- The spring balancer of a robot sits in a steel tube, 194 mm outside with a 5 mm wall. This part gives the tube's end something to which a removable head can be fastened.
- Datum: the tube's end face, on which the head lies flush.
- Head: a steel disc 15 mm thick, which can be drilled to suit.
- The balancer's eye pulls on the head with up to 19.5 kN, pulsating.
- The tube's bore must stay clear, since a piston runs in it and the springs go in from this end.
- The robot's arm passes 150 mm from the tube's axis.
- The tube is S355 and can be welded outside.
- Indoors, painted with the tube. 500 a year.

The tube's wall is too thin for threads, so it gets a ring round the outside, which also leaves the bore clear. The ring is laser-cut from 16 mm S355, the tube's own steel, and welded on flush with the end.

The hole is 194.3 mm, which lets the ring slide over the tube for welding. The outside is 228 mm, a radius of 114 mm, well short of the passing arm.

Twelve M8 threads on a circle of 211 mm share the 19.5 kN: 1.6 kN each, or 44 MPa in a screw. Many small screws keep the ring narrow. It is only 17 mm wide, with more than 4 mm of metal on each side of a thread. The 16 mm thickness gives each thread a length of twice its diameter. The threads are cut after welding, so that heat cannot distort them or shift their circle.

The part in CadQuery (millimetres):

```python
"""Can flange."""

import cadquery as cq

CAN_D = 194
CAN_FLANGE_D, CAN_FLANGE_T = 228, 16

result = (
    cq.Workplane("XY")
    .circle(CAN_FLANGE_D / 2)
    .circle((CAN_D + 0.3) / 2)
    .extrude(CAN_FLANGE_T)
    # head screws
    .faces(">Z")
    .workplane(origin=(0, 0, 0))
    .polarArray(211 / 2, 15, 360, 12)
    .hole(8)
)
```
